- Carries a safety laser scanner beyond the end of a pallet locator rail, close to the floor.
- Rail: steel box tube, 80 mm wide, its flat top 84 mm above the floor. Its floor bracket, 14 mm thick, runs 80 mm out under the part. Datum: the rail's end, on its centre line. The part may rest on the last 50 mm of the rail.
- Scanner: 76 × 74 mm underneath, 0.35 kg, its middle 85 mm beyond the rail's end. It has two M6 threads, 12 mm deep, 44 mm apart across the rail.
- A sheet guard, 80 mm wide, stands round the scanner and ends 40 mm beyond its middle.
- The scanner's cable comes up through a 16 mm hole in the rail, 22 mm inside its end, with a rubber bush.
- Someone will step on the guard: 800 N over the scanner's middle.
- Indoors, among pallet trucks. 400 a year.

The step decides the thickness. At the rail's end 800 N × 85 mm gives 68 N m. A plate 80 mm wide and 6 mm thick has a section modulus of 480 mm³, so it sees 142 MPa, and S235 yields at 235. At 4 mm it would be 319 MPa and bend for good.

A flat plate is enough, cut by laser with all its holes and then tumbled. It is 175 mm long: 50 mm lie on the rail, where it is welded, and 125 mm carry scanner and guard. Its width matches both rail and guard.

The 16 mm cable hole lies 28 mm from the inner end, right over the rail's own hole. Two 6.6 mm holes take the scanner's screws from below, so the scanner comes off without touching the weld. Corners have a 4 mm radius, because feet and hands pass here.

The model, in CadQuery:

```python
"""Scanner shelf. y = 0 on its inner end, z = 0 on the rail's top; the rail's end lies at y = 50."""

import cadquery as cq

BUSH = 16
SHELF = (80, 175, 6)
SHEET = 2
CLEAR = {3: 3.4, 4: 4.5, 5: 5.5, 6: 6.6, 8: 9, 10: 11, 12: 13.5}


def shelf_spots():
    """Along the shelf from its inner end: the cable's hole, and the scanner's middle."""
    return 28, SHELF[1] - SHEET - 38


cable, scanner = shelf_spots()

result = (
    cq.Workplane("XY")
    .box(*SHELF, centered=(True, False, False))
    .edges("|Z")
    .fillet(4)
    .faces(">Z")
    .workplane(origin=(0, 0, 0))
    .pushPoints([(0, cable)])
    .hole(BUSH)
    .faces(">Z")
    .workplane(origin=(0, 0, 0))
    .pushPoints([(-22, scanner), (22, scanner)])
    .hole(CLEAR[6])
)
```
